Design the face half of a toy robot's head, 100,000 a year. It meets the rear half on the upright plane through the neck's axis. Heights are from the neck's lower end.

The neck passes a 30.5 mm hole in the torso's top, whose underside is at 8.2 mm, and must not pull out. Below it a collar, which slips at 0.1 N·m, grips an 18 mm stub and turns the head. Its nose, 0.8 mm deep, stands 30° to the robot's right of straight ahead. A fixed rib 2.4 mm wide, straight ahead and above 5.3 mm, must stop the head at 18.4° to its right and 21.7° to its left.

Inside, a board's front lies 14.2 mm ahead, with holes at ±5.5 mm, height 29.8. A visor pane 37 mm wide spans heights 34 to 50. Two trims have 2.5 mm pegs: at ±6 mm, height 55.4, and central at 18.4.

Splitting the head through the neck's axis lets each half carry half the neck, so flange and stub form in a plain two-part mould. ABS with 1.6 mm walls suits a shell that is handled and knocked at this volume.

The neck is 30 mm across in its 30.5 mm hole. Below it a 35 mm flange overlaps the hole's edge by about 2 mm and keeps the head in. A gap in the flange takes the torso's rib, and its two ends are the stops, so a twisted head bears on the torso. The 18 mm stub has a notch for the collar's nose and a small bead that keeps the collar on. Its 14 mm bore passes the leads.

Two posts end 14.2 mm ahead of the axis and take the board's screws. The visor enters its window from inside, and a flat land on each side avoids feather edges there. Peg holes of 2.6 mm place the trims. Three bosses with 1.5 mm spigots line up the rear half and take its screws.

The model, in build123d:

```python
"""Head front. Heights (z) are from the floor on which the robot stands: the neck's lower end is at z = 269.6. The robot faces -y, and its left is +x."""

import math
from functools import cache
from build123d import *

WALL = 1.6
FILLET = WALL / 2  # inside corners between walls
ROOT = 0.6  # at the roots of ribs and bosses
DRAFT = 1
SHELL_DRAFT = 1.5
BOSS_DRAFT = 0.6
LEAD_IN = 0.3
FIT = 0.1  # between pieces that are set together; on the diameter of the trims' peg holes
SCREW_D = 2.6
PILOT_D = 2.1
PILOT_DEPTH = 7.5
CLEAR_D = 2.9
BOSS_D = 5.5
WELL_D = 5.6
WELL_BOSS_D = 8.4
WELL_FLOOR = 2
WELL_ROOT = 0.3  # round the floor of a well or socket: all that the screw's head or the spigot leaves
SPIGOT = 1.5
PEG_D = 2.5  # pegs of the trims
FACE = Plane.XZ  # u = x, v = z, heights toward the front
PLAN = Plane.XY  # u = x, v = y, heights upward
FRONT, BACK = 1, -1
CUT = Mode.SUBTRACT


def tan(degrees):
    return math.tan(math.radians(degrees))


def rect(u0, u1, v0, v1, r=0):
    return [(u0, v0, r), (u1, v0, r), (u1, v1, r), (u0, v1, r)]


def flipped(points):
    return [(-p[0], *p[1:]) for p in reversed(points)]


def whole(half):
    """A symmetric outline from its right half."""
    return half + flipped([p for p in half if p[0]])


def pairs(places):
    return [(s * u, v) for u, v in places for s in (1, -1)]


def inset(points, by):
    """The outline moved inward; its corner radii follow."""
    flat = [Vector(p[0], p[1]) for p in points]
    way = math.copysign(1, sum(a.cross(b).Z for a, b in zip(flat, flat[1:] + flat[:1])))
    moved = []
    for k, p in enumerate(points):
        a, b = (flat[k] - flat[k - 1]).normalized(), (flat[(k + 1) % len(flat)] - flat[k]).normalized()
        q = flat[k] + Vector(-a.Y - b.Y, a.X + b.X) * (way * by / (1 + a.dot(b)))
        r = p[2] if len(p) > 2 else 0
        moved.append((q.X, q.Y, max(r - math.copysign(1, way * a.cross(b).Z) * by, 0.3) if r else 0))
    return moved


def ring(plane, points, height, like):
    """An outline in space: control points and weights of its sides and round corners. height is a number, or (at u = v = 0, rise in u, rise in v)."""
    h, du, dv = height if isinstance(height, tuple) else (height, 0, 0)
    at = [plane.from_local_coords((p[0], p[1], h + du * p[0] + dv * p[1])) for p in points]
    base, corners = [Vector(p[0], p[1]) for p in like], []
    for k, p in enumerate(at):
        a, b = at[k - 1] - p, at[(k + 1) % len(at)] - p
        turn = 180 - (base[k - 1] - base[k]).get_angle(base[(k + 1) % len(at)] - base[k])
        r = points[k][2] if len(like[k]) > 2 and like[k][2] else 0
        back = r * tan(turn / 2)
        corners.append(([p + a.normalized() * min(back, 0.48 * a.length), p, p + b.normalized() * min(back, 0.48 * b.length)], [1, math.cos(math.radians(turn / 2)), 1]) if r else ([p], [1]))
    sides = [([a[0][-1], b[0][0]], [1, 1]) for a, b in zip(corners, corners[1:] + corners[:1])]
    return [part for pair in zip(corners, sides) for part in pair if len(part[0]) > 1]


def form(plane, *levels):
    """A loft through levels (height, outline). A level (height, outline, fullness) is not passed through: it rounds the step between its neighbours (0.7 an ellipse, 2 nearly square)."""
    rings = [ring(plane, level[1], level[0], levels[0][1]) for level in levels]
    stops = [k for k, level in enumerate(levels) if len(level) == 2]
    faces = []
    for a, b in zip(stops, stops[1:]):
        pull = [level[2] if len(level) > 2 else 1 for level in levels[a:b + 1]]
        for strip in zip(*rings[a:b + 1]):
            rows = [points for points, _ in strip]
            if len(rows) == len(rows[0]) == 2 and abs((rows[0][1] - rows[0][0]).cross(rows[1][0] - rows[0][0]).normalized().dot(rows[1][1] - rows[0][0])) < 1e-8:
                faces.append(Face(Wire.make_polygon([*rows[0], *reversed(rows[1])])))
            else:
                faces.append(Face.make_bezier_surface(rows, [[w * f for w in strip[0][1]] for f in pull]))
    for end in (rings[0], rings[-1]):
        faces.append(Face(Wire([Edge.make_line(*p) if len(p) == 2 else Edge.make_bezier(*p, weights=w) for p, w in end])))
    return Solid(Shell(faces))


def wire(plane, points, height):
    return Wire([Edge.make_line(*p) if len(p) == 2 else Edge.make_three_point_arc(p[0], (p[0] + p[1] * 2 * w[1] + p[2]) / (2 + 2 * w[1]), p[2]) for p, w in ring(plane, points, height, points)])


def pad(plane, points, root, tip, draft=DRAFT):
    """An extrusion from the height root to tip, which narrows toward tip (widens, if draft is negative)."""
    if not draft:
        return Solid.extrude(Face(wire(plane, points, root)), plane.z_dir * (tip - root))
    return form(plane, (root, points), (tip, inset(points, abs(tip - root) * tan(draft))))


def turned(plane, at, *profile):
    """A revolve about the plane's normal through at, from steps (diameter, height) or (diameter, height, radius)."""
    points = [(d / 2, *rest) for d, *rest in profile]
    points = [(0, points[0][1])] * bool(points[0][0]) + points + [(0, points[-1][1])] * bool(points[-1][0])
    outline = wire(Plane.XZ, points, 0) if any(p[2:] for p in points) else Wire.make_polygon([(r, 0, h) for r, h in points])
    return plane.location * Pos(*at) * Rot(0, 0, 37) * Solid.revolve(Face(outline), 360, Axis.Z)


def peg(plane, at, d, root, tip, draft=0.0):
    """A round pin or hole, d across at the height root, which narrows toward tip."""
    return turned(plane, at, (d, root), (d - 2 * abs(tip - root) * tan(draft), tip))


def half(plane, side):
    return pad(plane, rect(-400, 400, -400, 400), 0, side * 200, 0)


def pillow(plane, rim, crown, depth, wall=0.0, start=0.0, full=0.8):
    """A half body: it rises with draft from rim to the height start, and rounds over to a flat crown at depth.
    crown is an outline, or the box (u0, u1, v0, v1) that rim is shrunk into. With wall: the room inside."""
    way, depth = math.copysign(1, depth), abs(depth) - wall
    if isinstance(crown, tuple):
        (u0, u1), (v0, v1) = [(min(p[k] for p in rim), max(p[k] for p in rim)) for k in (0, 1)]
        ku, kv = (crown[1] - crown[0]) / (u1 - u0), (crown[3] - crown[2]) / (v1 - v0)
        crown = [(crown[0] + ku * (u - u0), crown[2] + kv * (v - v0), r * max(ku, kv)) for u, v, r in rim]
    lean = lambda h: inset(rim, wall + h * tan(SHELL_DRAFT))
    return form(plane, (0, lean(0)), *[(way * start, lean(start))] * bool(start), (way * depth, lean(depth), full), (way * depth, crown))


def soft(plane, rim, depth, edge, wall=0.0):
    """A drafted half body with a flat top and a rounded edge. With wall: the room inside."""
    way, rim = math.copysign(1, depth), inset(rim, wall)
    depth, edge = abs(depth) - wall, max(edge - wall, 0.5)
    lean = lambda h: inset(rim, h * tan(SHELL_DRAFT))
    return form(plane, (0, rim), (way * (depth - edge), lean(depth - edge)), (way * depth, lean(depth), 0.71), (way * depth, inset(lean(depth), edge)))


def strip(path, width):
    """The outline of a line of that width along a path."""
    flat = [Vector(*p[:2]) for p in path]
    ways = [(b - a).normalized() for a, b in zip(flat, flat[1:])]
    sides = [Vector(-a.Y - b.Y, a.X + b.X) * (width / 2 / (1 + a.dot(b))) for a, b in zip(ways[:1] + ways, ways + ways[-1:])]
    return [(q.X, q.Y) for q in [p + s for p, s in zip(flat, sides)] + [p - s for p, s in zip(flat, sides)][::-1]]


def slot(a, b, width):
    """The outline of a round-ended bar from a to b."""
    way = (Vector(*b) - Vector(*a)).normalized() * (width / 2)
    return [(*p, 0.47 * width) for p in strip([tuple(Vector(*a) - way), tuple(Vector(*b) + way)], width)]


def patches(body, plane, outlines, root, tip):
    """The parts of a slightly swollen body that stand on its surface as raised panels."""
    return [solid for points in outlines for solid in (pad(plane, points, root, tip, BOSS_DRAFT) & body).solids()]


def trenches(body, plane, outlines, root, tip):
    """Cutters for panel lines and recesses, which reach down to a slightly shrunk body."""
    return [solid for points in outlines for solid in (pad(plane, points, root, tip, -BOSS_DRAFT) - body).solids()]


def both(outline):
    return [outline, flipped(outline)]


def posts(plane, places, side, tip=0.0, d=BOSS_D, reach=45):
    """Screw bosses, to be left standing in a shell's room: they end at the height tip."""
    return [peg(plane, at, d, tip, side * reach, -BOSS_DRAFT) for at in places]


def pilots(plane, places, side, top=0.0, depth=PILOT_DEPTH):
    return [turned(plane, at, (SCREW_D + 0.1, top), (PILOT_D, top + side * 0.5), (PILOT_D - 2 * depth * tan(BOSS_DRAFT), top + side * depth)) for at in places]


def wells(plane, places, side, floor=0.0, d=WELL_D, reach=45, root=WELL_ROOT):
    """The sunk holes for screw heads; each leaves a floor with a clearance hole."""
    seat = floor + side * WELL_FLOOR
    return [turned(plane, at, (CLEAR_D, floor), (CLEAR_D, seat), (d, seat, root), (d + 2 * abs(side * reach - seat) * tan(BOSS_DRAFT), side * reach)) for at in places]


def round_roots(room, plane, radius=ROOT, beyond=FIT):
    """Rounds the roots of the ribs or bosses that were last left standing in a room; they lie beyond that distance from the plane at which it is open."""
    fillet([edge for edge in room.edges(Select.NEW) if abs(plane.to_local_coords(edge.center()).Z) > beyond], radius)


def clamshell(skin, room, plane, side, screws=(), heads=BACK, depth=PILOT_DEPTH, rounded=()):
    """The half of a shell on that side, with its screw bosses: wells and sockets on the side of the heads, spigots and pilot holes on the other.
    rounded: the screws whose bosses stand free of the walls, and have a round root."""
    with BuildPart() as outer:
        add(skin & half(plane, side), clean=False)
        if screws and side == heads:
            add(wells(plane, screws, side, side * SPIGOT), mode=CUT)
        elif screws:
            add([turned(plane, at, (BOSS_D, 0), (BOSS_D - 0.15, -side * SPIGOT, WELL_ROOT)) for at in screws])
    with BuildPart() as inner:
        add(room & half(plane, side), clean=False)
        d = WELL_BOSS_D if side == heads else BOSS_D
        if rounded:
            add(posts(plane, rounded, side, d=d), mode=CUT)
            round_roots(inner, plane)
        if plain := [at for at in screws if at not in rounded]:
            add(posts(plane, plain, side, d=d), mode=CUT)
        if screws:
            socket = [(BOSS_D + 0.1 + 2 * LEAD_IN, 0), (BOSS_D + 0.1, side * LEAD_IN), (BOSS_D + 0.1, side * SPIGOT, WELL_ROOT)]
            add([turned(plane, at, *socket) for at in screws] if side == heads else pilots(plane, screws, side, -side * SPIGOT, depth))
    return outer.part, inner.part


@cache
def moulding(skin, room):
    """A shell is its skin, which the mould's cavity forms, less its room, which the core forms."""
    with BuildPart() as shell:
        add(skin, clean=False)
        add(room, mode=CUT)
    return shell.part


HELMET = whole([(14, 283.5, 4), (22.5, 290, 9), (25.3, 311, 60), (23.3, 328.4, 16), (9, 339.2, 18)])
HELMET_CROWN = (-2.5, 2.5, 298, 319)
HELMET_DEPTH = {FRONT: 28, BACK: -27}
VISOR = whole([(0, 303.8, 0), (18.2, 304.2, 1.5), (18.6, 315, 3), (12.6, 319.4, 2), (0, 310.6, 0)])
VISOR_SIDE = [(17.4, 303.8), (18.9, 303.8), (19.1, 316.2), (17.4, 317)]
VISOR_LAND = 18  # beside the window, wall and brow end in one flat land and not in two feather edges
CREST_PEGS = pairs([(6, 325)])
MASK = whole([(4.2, 284.6, 1), (17.6, 292, 2), (18, 303, 0.6)])
MASK_PLAN = whole([(7.3, -29.5), (18.4, -15.5), (19, 1)])
CHIN_PEG = (0, 288)
CHEEK = [(15.5, 283.2, 3), (25, 283.2, 4), (28.4, 287.5, 3), (28.4, 298, 3), (24, 302, 3), (16.5, 302, 3)]
EARS = pairs([(24.4, 309.6)])
EAR_STUDS = pairs([(26.2, 318.4)])
HORN = [(18.6, 313, 0.8), (25.4, 313, 0.8), (23.6, 331, 1), (21.4, 333.4, 1), (18.4, 327, 1)]
NECK_D = 30
NECK_FOOT = 269.6
NECK_TOP = 282
NECK_FLANGE = (274.9, 276.7)
STUB_D = 18  # the neck's lower end, which the collar clasps
FORK_R = 13.4  # the throat of the collar's fork, by which the head is turned
FINGER_R = 16.8
SWING = (-17.3, 14.7)  # degrees, over a whole walking step, of the crank that turns the collar by a pin at the radius FINGER_R
NECK_RATIO = -FINGER_R / FORK_R
NECK_RANGE = [round(NECK_RATIO * end, 1) for end in SWING[::-1]]
NECK_STOP_W = 2.4  # a rib of the torso, which stands in a gap of the flange
DETENT_AT, DETENT_DEPTH = 120, 0.8  # each side of the fork; the head slips at 0.1 N m, a third of what the linkage bears
BEAD_D, BEAD_TOP = 19.2, NECK_FOOT + 1.4  # the collar snaps over this bead at the stub's end
HEAD_SCREWS = [*pairs([(13.5, 292.5)]), (0, 329)]
EYE_BOARD_Y = -13
REAR_EYE = (0, 314)  # a second receiver looks out of the head's back
REAR_EYE_Y = -HELMET_DEPTH[BACK] - WALL
EYE_SCREWS = pairs([(5.5, 299.4)])


@cache
def helmet(side, wall=0.0):
    return pillow(FACE, HELMET, HELMET_CROWN, HELMET_DEPTH[side], wall, full=0.62)


def prow(ahead=0.0):
    """The mask's wedge, seen from above."""
    return pad(PLAN, [(x, y - ahead * (y < 0)) for x, y in MASK_PLAN], 265, 310, 0)


def detent(angle, root, tip):
    """A vee that points at the neck's axis: a notch in the stub, or a nose of the collar."""
    r = STUB_D / 2 - DETENT_DEPTH
    return pad(PLAN, [(r, -0.2), (r + 1.6, -1.8), (r + 1.6, 1.8), (r, 0.2)], root, tip, 0).rotate(Axis.Z, angle)


def neck_gap():
    """The part of the flange that the stop rib sweeps."""
    ends = [Rot(0, 0, -end) * Pos(-math.copysign(NECK_STOP_W / 2 + 0.02, end), -r) for end in NECK_RANGE for r in (10, 20)]
    outline = [(ends[k].position.X, ends[k].position.Y) for k in (0, 1, 3, 2)]
    return pad(PLAN, outline, NECK_FLANGE[0] - 1, NECK_FLANGE[1] + FILLET + 0.1, 0) - peg(PLAN, (0, 0), NECK_D, NECK_FOOT, NECK_TOP)


@cache
def head_forms(side):
    front, (low, high) = side == FRONT, NECK_FLANGE
    with BuildPart() as skin:
        add(helmet(side))
        add(turned(PLAN, (0, 0), (STUB_D - 4, NECK_FOOT), (STUB_D - 0.4, NECK_FOOT + 0.05), (BEAD_D, BEAD_TOP - 0.4), (BEAD_D, BEAD_TOP - FIT), (STUB_D, BEAD_TOP - 0.08), (STUB_D, low - 0.1, ROOT),
                   (NECK_D, low + 0.1), (35, low + 0.2), (35, high - 0.3), (NECK_D, high, FILLET), (NECK_D, NECK_TOP, FILLET), (40.4, NECK_TOP + 0.6), (41.4, 284), (41.4, 289), (30, 293)))  # neck, with the flange that the torso traps
        add(detent(-side * DETENT_AT, NECK_FOOT - 1, low - 0.3), mode=CUT)
        depth = 23 if front else 9
        add([form(FACE, (0, cheek), (side * (depth - 3), inset(cheek, 0.6)), (side * depth, inset(cheek, 2.4))) for cheek in both(CHEEK)])
        steps = [(12.4, 0), (12, 5), (10.2, 5.2), (9.8, 11), (8.6, 11.2), (8.2, 15), (7.2, 16), (5.8, 16), (5.6, 15.4), (4, 15.4), (3.4, 16.4)]
        ears = [turned(FACE, at, *(steps if front else [(12.4, 0), (11.8, -15), (10, -17), (7, -17), (6.6, -18)])) for at in EARS]
        add(ears + [pad(FACE, plate, 0, 13 if front else -4.6) for plate in both(rect(26.4, 29.2, 286.6, 297.6, 0.8))])  # and side plates
        add([turned(FACE, at, (6.8, 0), (6.4, side * (3 if front else 13)), (4.4, side * (4.2 if front else 14.2))) for at in EAR_STUDS])
        rake = 0.66 if front else 0.3
        add([form(FACE, (0, horn), ((side * (2.5 + 333.8 * rake), 0, -side * rake), inset(horn, 0.9))) for horn in both(HORN)])
        ridge = whole([(0, 331.4), (6.6, 337.4), (9.2, 344)]) if front else rect(-8, 8, 300, 344, 2)
        add(patches(helmet(side, -0.9), FACE, [ridge], 0, side * 35))
        if not front:
            add(turned(FACE, REAR_EYE, (4.4, -REAR_EYE_Y - 0.8), (10, -REAR_EYE_Y - 3.6)), mode=CUT)  # opens the receiver's view to 45 degrees each way
        else:
            keel = patches(helmet(side, -1.5), FACE, [whole([(0, 334), (3.2, 338), (4.4, 344)])], 0, 35)
            add(keel + patches(helmet(side, -0.7), FACE, both(strip([(13.4, 320.4), (19.6, 315.8), (19.3, 303.6)], 1.6)), 4, 35))  # and brows
            add([pad(FACE, land, 16.8, VISOR_LAND, BOSS_DRAFT) for land in both(VISOR_SIDE)])
            add([neck_gap(), *[pad(FACE, land, VISOR_LAND, 24, -BOSS_DRAFT) for land in both(inset(VISOR_SIDE, -0.3))]], mode=CUT)
            add(pad(FACE, MASK, 0, 32) & prow())
            nose = [pad(FACE, rect(-3.6, 3.6, 299.4, 302.4, 0.8), 29, 30.1, 0), pad(FACE, rect(-2.8, 2.8, 291.4, 295, 1.2), 29, 30.4, 0)]
            add(nose + [pad(FACE, slot((x, 291), (x, 294.6), 6.8), 22.8, 23.6, 20) for x in (-22, 22)])  # and the rims of the cheeks' ports
            ports = [pad(FACE, slot((x, 291), (x, 294.6), 4.8), 24, 20.6, 8) for x in (-22, 22)] + [pad(FACE, rect(x - 0.3, x + 0.3, 292, 294.4), 30, 31, 0) for x in (-1.1, 1.1)]
            lines = trenches(prow(-0.5), FACE, both(rect(10.4, 10.9, 294.4, 302.2)), 23.6, 32) + [pad(FACE, strip([(x - 0.6, z + 1.2), (x + 0.6, z - 1.2)], 0.6), 15.8, 17, 0) for x, z in EARS]
            vents = trenches(helmet(side, 0.4), FACE, [line for z in (321.8, 324, 326.2) for line in both(strip([(14.6, z), (17.4, z + 2)], 0.6))], 8, 35)
            add(ports + lines + vents + [peg(FACE, at, PEG_D + FIT, 35, 18) for at in (*CREST_PEGS, CHIN_PEG)], mode=CUT)
    with BuildPart() as room:
        add(helmet(side, WALL))
        add(turned(PLAN, (0, 0), (STUB_D - 4, NECK_FOOT - 1), (STUB_D - 4, high - 0.3), (NECK_D - 2 * WALL, high, FILLET), (NECK_D - 2 * WALL, NECK_TOP + 1.8),
                   (37.4, NECK_TOP + 2.6, FILLET), (37.4, 288, FILLET), (26, 292)))
        add(pad(FACE, rect(-STUB_D / 2 - 1, 0, NECK_FOOT - 1, low - 0.3), 0, side * 3.6))  # the leads leave here, through the collar's mouth
        add([pad(FACE, inset(cheek, WALL + 0.3), 0, 18.8) if front else soft(FACE, inset(cheek, WALL + 0.3), -7, FILLET) for cheek in both(CHEEK)])
        add([peg(FACE, at, 8.4, 0, 3.4, DRAFT) if front else turned(FACE, at, (8.4, 0), (7.9, -15, FILLET)) for at in EARS])
        add([peg(FACE, at, 3.4, 0, 2, DRAFT) if front else turned(FACE, at, (3.4, 0), (3, -12, FILLET)) for at in EAR_STUDS])
        if front:
            add([pad(FACE, slot((x * 0.75, z), (x, z), 5.2), 0, 11.6) for x, z in EARS])
            add([pad(FACE, inset(MASK, WALL), 0, 32) & prow(-2.3), *[pad(FACE, gap, 0, deep) for low, deep in ((285.6, 11), (289.4, 14.2), (294.6, 15.4)) for gap in both(rect(14, 21, low, low + 5.7))]])
            add(pad(FACE, VISOR, 0, 31, BOSS_DRAFT))
            add(posts(FACE, EYE_SCREWS, FRONT, -EYE_BOARD_Y + BOARD_T, 5), mode=CUT)
            add(pilots(FACE, EYE_SCREWS, FRONT, -EYE_BOARD_Y + BOARD_T, 9))
        else:
            x, z = REAR_EYE
            add(pad(FACE, rect(x - 3.8, x + 3.8, z - 4, z + 4, 0.6), 2.6 - REAR_EYE_Y, -30, -BOSS_DRAFT), mode=CUT)  # the receiver's seat
            add([pad(FACE, rect(x - 2.6, x + 2.6, z - 5, z + 2.75), -REAR_EYE_Y, 3 - REAR_EYE_Y, -DRAFT), peg(FACE, REAR_EYE, 4.4, 1 - REAR_EYE_Y, -30)])
    return clamshell(skin.part, room.part, FACE, side, HEAD_SCREWS, depth=14, rounded=() if front else HEAD_SCREWS[2:])


BOARD_T = 1.2

result = moulding(*head_forms(FRONT))
```
